A quadcopter's radio receiver has two thin wire aerials. Each needs a light guide that holds it out from the housing and away from the propellers.

- The guide plugs into a socket in the nylon housing: 3.03 mm bore, gripping over the first 2.8 mm from its floor, then wider up to the mouth, which lies aslant, about 3.7 mm from the floor on the axis. It is pushed in by hand, without glue.
- The wire is 0.8 mm thick and comes through a 1.5 mm hole in the socket's floor.
- At 2.4 GHz the last 31 mm of the wire do the receiving. They should stand at least 10 mm clear of the housing, and the wire's tip should be covered.
- It is knocked in most crashes, and should bend and come back.
- 600 a year, plus spares.

Start from the wire's tip: 2 mm of cover, 31 mm of active wire, and 16.3 mm of distance from the housing make 49.3 mm outside. With 3.7 mm in the socket, the tube is 53 mm long.

Metal would screen the aerial, so it is plastic. PA6 tube is light, lets radio waves through, and bends in a knock instead of snapping. At 3.1 mm outside it is 0.07 mm larger than the socket, which grips it over 2.8 mm after a firm push by hand.

The 1.5 mm bore matches the hole in the socket's floor, so the 0.8 mm wire meets no step on its way in. That leaves a wall of 0.8 mm, stiff enough to hold its line in the wind. Both ends are cut square, and each tube is simply sawn from stock.

CAD program (CadQuery, mm):

```python
"""Aerial tube."""

import cadquery as cq

AERIAL_D, AERIAL_BORE, AERIAL_L = 3.1, 1.5, 53
outside = AERIAL_D
bore = AERIAL_BORE
length = AERIAL_L

result = (
    cq.Workplane("XY")
    .circle(outside / 2)
    .circle(bore / 2)
    .extrude(length)
)
```
